- A steel mast is held in a turning cradle by a bar across its top. This part anchors one end of that bar to the cradle's side arm.
- Datum: top of the side arm, a hollow section 80 wide with a 6 mm wall and 12 mm outer corner radii.
- The bar's underside lies 60 mm above it.
- An M20 bolt comes down through the bar and stands 37 mm out of its underside.
- Pull along the bolt: 42 kN from clamping plus 5 kN when the mast hangs upside down.
- The bolt is slackened for every mast, amid spatter and dust.
- 80 a year.

47 kN has to pass from an M20 thread into a thin-walled arm.

The post is a 60 mm length of solid 60 × 50 mm S355 bar, sawn square, so its height sets the bar's level. The 50 mm side lies across the arm, whose flat is 80 − 2 × 12 = 56 mm wide; the post sits wholly on it. Its sides stand 9 mm from the arm's inner faces, so the pull reaches the side walls with little bending of the top. It is welded all round.

The thread is 42 mm deep for the bolt's 37 mm, almost twice its diameter, which suits a bolt that is worked for every mast. The hole is blind, with 5 mm of steel under the drill's point. 15 mm of steel is left beside the thread on the narrow side.

The model, in build123d:

```python
"""Clamp post."""

import math
from collections import namedtuple
from functools import cache
from build123d import *

EDGE_BREAK = 0.5
LEAD_IN = 0.5
CLAMP_Z = 295
CHEEK_Z = 105
CHEEK_H = 260
THREADS = {3: (0.5, 3.4, 5.5, 2.5, 6.5), 4: (0.7, 4.5, 7, 3, 8), 5: (0.8, 5.5, 8.5, 4, 10), 6: (1, 6.6, 10, 5, 11),
           8: (1.25, 9, 13, 6, 15), 10: (1.5, 11, 16, 8, 18), 12: (1.75, 13.5, 18, 10, 20), 16: (2, 17.5, 24, 14, 26),
           20: (2.5, 22, 30, 17, 33), 24: (3, 26, 36, 19, 40)}
FINE_THREADS = {18: (1,), 30: (1,)}  # M18 x 1 and M30 x 1; the post has neither
THREADS |= FINE_THREADS
Cut = namedtuple("Cut", "kind at d depth spots above cored run", defaults=(0, ((0, 0),), 0, 0, 0))


def tapped(at, size, depth, spots=((0, 0),)):
    return Cut("tap", at, size, depth, spots)


def cutter(cut):
    """The room that one hole of a feature takes; it is drilled three pitches deeper than it is tapped, and 3 deeper than it is reamed."""
    r, point = cut.d / 2, math.tan(math.radians(31))
    if cut.kind in ("tap", "ream"):
        core, deep = pilot_drill(cut) / 2, cut.depth + 3 * (THREADS[cut.d][0] if cut.kind == "tap" else 1)
        return turned([(0, cut.above), (r, cut.above), (r, -cut.depth), (core, -cut.depth), (core, -deep), (0, -deep - core * point * (cut.d < 25))])
    if cut.kind == "drill":
        return turned([(0, cut.above), (r, cut.above), (r, -cut.depth), (0, -cut.depth - r * point)])
    if cut.kind == "chamfer":
        return turned([(0, 0), (r + LEAD_IN, 0), (r, -LEAD_IN), (0, -LEAD_IN)])
    if cut.kind == "seat":
        return turned([(0, cut.above), (r + LEAD_IN + cut.above, cut.above), (r, -LEAD_IN), (r, -cut.depth), (0, -cut.depth)])
    with BuildPart() as tool:
        with BuildSketch(Plane.XY.offset(-cut.depth)):
            SlotCenterToCenter(cut.run, cut.d) if cut.run else Circle(r)
        extrude(amount=cut.depth + cut.above)
    return tool.part


def pilot_drill(cut):
    """The drill that goes before a tap or a reamer."""
    return round(cut.d - (THREADS[cut.d][0] if cut.kind == "tap" else 0 if cut.kind != "ream" else 0.2 if cut.d < 13 else 0.5), 2)


def machine(cuts):
    for cut in cuts:
        tool = cutter(cut)
        add([cut.at * Pos(x, y) * tool for x, y in cut.spots], mode=Mode.SUBTRACT)


def turned(profile, cuts=()):
    """A body of revolution about z through (r, z) corners; a third number rounds that corner."""
    with BuildPart() as part:
        with BuildSketch(Plane.XZ) as sketch:
            Polygon(*[p[:2] for p in profile], align=None)
            for r, z, radius in (p for p in profile if len(p) == 3):
                fillet(sketch.vertices().sort_by_distance((r, z, 0))[0], radius)
        revolve(axis=Axis.Z)
        machine(cuts)
    return part.part


def break_edges(part, across=Axis.Z):
    """Chamfers a plate's cut edges on both sides."""
    levels = part.edges().group_by(across)
    chamfer(levels[0] + levels[-1], EDGE_BREAK)


Bar = namedtuple("Bar", "w h wall length mitre", defaults=(0,))


def sawn(bar, cuts=(), dressed=False):
    """A length of flat bar or hollow section along z; the far end may be mitred."""
    with BuildPart() as part:
        with BuildSketch():
            if bar.wall:
                RectangleRounded(bar.w, bar.h, 2 * bar.wall)
                RectangleRounded(bar.w - 2 * bar.wall, bar.h - 2 * bar.wall, bar.wall, mode=Mode.SUBTRACT)
            else:
                Rectangle(bar.w, bar.h)
        extrude(amount=bar.length + bar.w * bool(bar.mitre))
        if bar.mitre:
            split(bisect_by=Plane(Pos(0, 0, bar.length) * Rot(0, -bar.mitre, 0)), keep=Keep.BOTTOM)
        if dressed:
            break_edges(part)
        machine(cuts)
    return part.part


CLAMP_POST = Bar(60, 50, 0, CLAMP_Z - CHEEK_Z - CHEEK_H / 2)
CLAMP_POST_CUTS = [tapped(Pos(0, 0, CLAMP_POST.length), 20, 42)]


@cache
def make_clamp_post():
    return sawn(CLAMP_POST, CLAMP_POST_CUTS)


result = make_clamp_post()
```
